Needed: the first reduction gear after the motor in a robot's wheel drive, and the pinion that drives the next stage. It turns freely on a fixed 2 mm steel pin between two 5 mm bosses, 12.5 mm apart. Heights are from the lower boss.

- Motor pinion: nylon, 11 teeth, module 0.5, shift +0.35, centre 13.75 mm away, from 0.4 to 5.9 mm.
- Next gear: nylon, 44 teeth, module 0.6, shift −0.35, centre 16.5 mm away, from 7.0 to 11.7 mm. Below it, on the same axis, a pinion of 9.4 mm diameter runs from 0.2 to 7.0 mm.
- Reduction 4 to 1 in each stage, pressure angle 20°.
- 1,400 rpm; torque up to 20 mN m when the wheel jams.
- Greased once for life, closed case, room temperature.
- 1,000,000 a year.

Both neighbours are nylon, so I choose acetal: unlike plastics wear each other less, and it moulds accurately. Wheel and pinion come out of the mould as one piece, which saves a joint that could slip.

The wheel has 44 teeth of module 0.5, 4 mm wide, with shift −0.35 to suit the motor pinion. Its tip radius of 11.3 mm clears the neighbouring pinion by about 0.5 mm. The small end has 11 teeth of module 0.6 and shift +0.35, which keeps so few teeth from being undercut. At 20 mN m they carry 20 / 3.3 = 6 N, about 7 MPa at the root.

A 2 mm web between rim and hub keeps the thickness even, so that the wheel shrinks round. The bore is 2.15 mm, and the length of 12.1 mm leaves 0.4 mm of end play.

The mould feeds the web through a small pip, clear of the boss, and the hub's thrust face stays smooth.

The model, in FreeCAD:

```python
"""First gear. Its axis is Z; z = 0 lies 2.6 below the face of the lower boss."""

import FreeCAD as App
import Part
from FreeCAD import Vector
from math import acos, cos, degrees, pi, radians, sin, tan

WHEEL_MODULES, WHEEL_PINION, WHEEL_GEAR, SHIFT = (0.5, 0.6), 11, 44, 0.35
GEAR_GATES = dict(first=(6.6, 0, 2.8))  # level with the hub's end
THINNING = 0.08


def polar(r, angle):
    return Vector(r * cos(radians(angle)), r * sin(radians(angle)), 0)


def outline(*steps):
    """A closed figure: a step is a corner, or (middle, end) for an arc."""
    edges, here = [], steps[0]
    for step in (*steps[1:], steps[0]):
        if isinstance(step, tuple):
            edges.append(Part.Arc(here, *step).toShape())
            here = step[1]
        elif here.distanceToPoint(step) > 1e-6:
            edges.append(Part.LineSegment(here, step).toShape())
            here = step
    return Part.Face(Part.Wire(edges))


def tip_radius(count, module, shift):
    return module * (count / 2 + 1 + min(shift, 0.2))


def teeth(count, module, shift=0, gap_at_180=False):
    """Involute spur teeth of 20 degrees."""
    pressure, pitch = radians(20), module * count / 2
    base, root = pitch * cos(pressure), pitch - module * (1.25 - shift)
    tip, start = tip_radius(count, module, shift), max(base, root)

    def half(r):
        roll = acos(min(base / r, 1))
        return degrees((pi / 2 + 2 * shift * tan(pressure) - THINNING) / count + tan(pressure) - pressure - tan(roll) + roll)

    steps, mid = [], (start + tip) / 2
    for k in range(count):
        a = 360 * k / count + (180 + 180 / count if gap_at_180 else 0)
        steps += [polar(root, a - half(start)), polar(start, a - half(start)), (polar(mid, a - half(mid)), polar(tip, a - half(tip))),
                  polar(tip, a + half(tip)), (polar(mid, a + half(mid)), polar(start, a + half(start))), polar(root, a + half(start))]
    return outline(*steps)


def prism(face, z0, z1):
    """The face at level z0, extruded to z1."""
    return face.translated(Vector(0, 0, z0)).extrude(Vector(0, 0, z1 - z0))


def bore(d, mouth, floor, lead=0.3):
    """A hole upwards from its mouth, with a lead-in there."""
    hole = Part.makeCylinder(d / 2, floor - mouth, Vector(0, 0, mouth))
    return hole.fuse(Part.makeCone(d / 2 + lead, d / 2, lead, Vector(0, 0, mouth)))


def cluster(wheel, small, wheel_z, small_z, gate, hub_d=5):
    """A moulded gear with the next stage's pinion, loose on a 2 mm pin; wheel and small are (teeth, module, shift)."""
    rim = wheel[1] * (wheel[0] / 2 - 1.25 + wheel[2]) - 1.6
    core = small[1] * (small[0] / 2 + 1.4) + 0.4
    hub_z = (sum(wheel_z) / 2, gate[2])
    hub_length = hub_z[0] - hub_z[1]

    gear = prism(teeth(*wheel), *wheel_z)
    for face, way in zip(wheel_z, (1, -1)):  # a web of 2 between hub and rim
        depth = (wheel_z[1] - wheel_z[0] - 2) / 2
        centre, inwards = Vector(0, 0, face), Vector(0, 0, way)
        recess = Part.makeCone(rim, rim - 0.3, depth, centre, inwards)
        gear = gear.cut(recess.cut(Part.makeCone(core, core + 0.3, depth, centre, inwards)))

    pinion = prism(teeth(*small, gap_at_180=True), *small_z)
    hub = Part.makeCylinder(hub_d / 2, hub_length, Vector(0, 0, hub_z[1]))
    # the gate's pip stands on the web, clear of the boss that the hub runs on
    pip = Part.makeCone(0.9, 0.9 - hub_length * tan(radians(3)), hub_length, Vector(gate[0], gate[1], hub_z[0]), Vector(0, 0, -1))
    gear = gear.multiFuse([pinion, hub, pip]).removeSplitter()

    ends = (*wheel_z, *small_z, *hub_z)
    return gear.cut(bore(2.15, min(ends), max(ends))).removeSplitter()


result = cluster((WHEEL_GEAR, WHEEL_MODULES[0], -SHIFT), (WHEEL_PINION, WHEEL_MODULES[1], SHIFT), (3.6, 7.6), (7.6, 14.9), GEAR_GATES["first"])
Part.show(result)
```
